Please design the board that people serve from on a sideboard; 200 a year.

It covers a case 1,964 mm wide and 382 mm deep, flush with it all round. Let x run from the middle, y back from the case front, and z up from the board's underside. It rests on front and rear rails whose inner edges are at y = 45 and 337. Eight 4 mm wood screws come up through the rails at x = ±290 and ±870, y = 32 and 350, and stand 14 mm proud.

A solid moulding of matching height covers the front and end edges. Its 6 mm dowels enter the board 20 mm, at z = 7.5: at the front every 310 mm from x = -930 to 930, at the ends at y = 61, 191 and 321.

The load is 500 N; allow for all of it on a 300 mm length between the rails. Timber moisture moves between 8 and 12%. Our router takes only 1.2 m.

A solid board 382 mm deep would move about 3 mm across the grain between 8 and 12% moisture, and would break the glue of the end mouldings. Plywood hardly moves, so the top is plywood, 1,964 × 382 mm.

The screws settle the thickness. Their pilots are 14.5 mm deep and end about 15.3 mm up with the drill's point. A 15 mm sheet would be pierced, while 18 mm leaves 2.7 mm under the surface. The load then hardly matters: 500 N in the middle of the 292 mm span, on a 300 mm length, gives 36,500 / 16,200 = 2.3 N/mm².

The board is too long for the router, so it has no routed features. It is sawn from sheet and drilled in jigs. The edge holes are 20.5 mm deep, which leaves the dowels room for glue.

The model, in CadQuery:

```python
"""Top."""

import cadquery as cq

END_ROOM = 0.5
CASE_SCREW = 4  # wood screw diameter
PILOT = {CASE_SCREW: 2.8}
CASE_PILOT = 14.5
DRILL_POINT = 0.3  # in diameters
GAP = 2
FRONT_W = 450
DEPTH = 382
TOP_T = 18
EDGE_DOWEL_D, EDGE_DOWEL_L, EDGE_DOWEL_OUT, EDGE_DOWEL_Z = 6, 30, 10, 7.5  # tie the moulding to the top
FRONT_EDGE_DOWELS, END_EDGE_DOWELS = range(-930, 931, 310), (-130, 0, 130)
CORNER_W = 27
INNER_W = 48
BAY, MID_BAY = FRONT_W + 2 * GAP, 2 * FRONT_W + 3 * GAP
SPAN = MID_BAY + 2 * (INNER_W + BAY)
CASE_W = SPAN + 2 * CORNER_W
CASE_SCREW_X = (-870, -290, 290, 870)
TOP_SCREW_Y = 32
LEFT, RIGHT = BOTH = (-1, 1)


def holes(body, points, out, d, depth):
    """Blind holes that end in the drill's point."""
    drill = (
        cq.Workplane("XZ")
        .polyline([(0, 0), (d / 2, 0), (d / 2, -depth), (0, -depth - DRILL_POINT * d)])
        .close()
        .revolve(360, (0, 0, 0), (0, 1, 0))
        .val()
    )
    for at in points:
        body = body.cut(drill.moved(cq.Plane(origin=at, normal=out).location))
    return body


depth = EDGE_DOWEL_L - EDGE_DOWEL_OUT + END_ROOM
top = cq.Workplane("XY").box(CASE_W, DEPTH, TOP_T, centered=(True, False, False))
top = holes(
    top,
    [(x, y, 0) for x in CASE_SCREW_X for y in (TOP_SCREW_Y, DEPTH - TOP_SCREW_Y)],
    (0, 0, -1),
    PILOT[CASE_SCREW],
    CASE_PILOT,
)
top = holes(top, [(x, 0, EDGE_DOWEL_Z) for x in FRONT_EDGE_DOWELS], (0, -1, 0), EDGE_DOWEL_D, depth)
for s in BOTH:
    ends = [(s * CASE_W / 2, DEPTH / 2 + y, EDGE_DOWEL_Z) for y in END_EDGE_DOWELS]
    top = holes(top, ends, (s, 0, 0), EDGE_DOWEL_D, depth)

result = top
```
